The user sets a laboratory centrifuge's running time by turning a knob on its front. Distances are from the dial's face, along the spindle.

- A knurled brass bush, 15 mm in diameter, lies from 3.7 to 15.7 mm and must turn with the knob. It holds the spindle with an M4 set screw at 9.7 mm, on the side opposite the pointer. The screw must be reachable.
- The timer's nut stands 2 mm off the dial and is 15 mm across its corners. The timer's threaded neck ends at 2.8 mm.
- The scale is a ring of 21.5 mm radius with a line 0.5 mm wide. Ticks stand outside it every 12 degrees, one for ten seconds. The setting must be readable to a quarter of a minute.
- It turns through 350 degrees with up to 0.3 N m.
- It is wiped with detergent or 70% ethanol.
- We need 1,500 a year.

Phenolic is stiff and stands ethanol, but a set screw would crumble a thread in it. The thread is therefore left to the brass bush, and the knob is compression-moulded round that. At 0.3 N m the joint carries 40 N over 565 mm², under 0.1 MPa.

The body is 21 mm across and 22 mm long, which leaves nearly 3 mm of phenolic round the bush. Its back runs 0.7 mm off the dial. A recess 16.5 mm wide and 3 mm deep clears the nut's corners.

The pointer reaches 20 mm from the axis and stops 1.25 mm short of the ring, so it hides no tick. Its tip is 3 mm wide, or 8.6 degrees, less than one division. The pointer gets shorter towards the front, and the body has 1 degree of draft.

A 4.5 mm side hole opposite the pointer lets the M4 screw and its key in. The front has a dish 0.6 mm deep.

The model, in CadQuery:

```python
"""Knob; z runs forward from its back, which is 0.7 mm off the dial's face."""

import cadquery as cq

DRAFT = 1
M4_CLEAR = 4.5
KNOB_BUSH_D, KNOB_BUSH_L, NUT_ROOM_D, NUT_ROOM_H = 15, 12, 16.5, 3
KNOB_D = 21
KNOB_L = 22
KNOB_SCREW_Z = 9
POINTER_BACK, POINTER_FRONT = (20, 3), (12.5, 8)  # reach and width of the tip


def pointer_outline(reach, tip, root):
    return [(root, 4.5), (tip / 2, reach), (-tip / 2, reach), (-root, 4.5)]


pointer = (
    cq.Workplane("XY")
    .polyline(pointer_outline(*POINTER_BACK, 9))
    .close()
    .workplane(offset=KNOB_L - 1)
    .polyline(pointer_outline(*POINTER_FRONT, 8.4))
    .close()
    .loft(ruled=True)
)

# way in for the set screw
screw_way = (
    cq.Workplane("XZ")
    .center(0, KNOB_SCREW_Z)
    .circle(M4_CLEAR / 2)
    .extrude(KNOB_D)
)

knob = (
    cq.Workplane("XY")
    .circle(KNOB_D / 2)
    .extrude(KNOB_L, taper=DRAFT)
    .union(pointer)
    .faces(">Z")
    .workplane(origin=(0, 0, KNOB_L))
    .hole(KNOB_D - 4, 0.6)
    .faces("<Z")
    .workplane(origin=(0, 0, 0))
    .cboreHole(KNOB_BUSH_D, NUT_ROOM_D, NUT_ROOM_H, depth=NUT_ROOM_H + KNOB_BUSH_L)
    .cut(screw_way)
)

result = knob
```
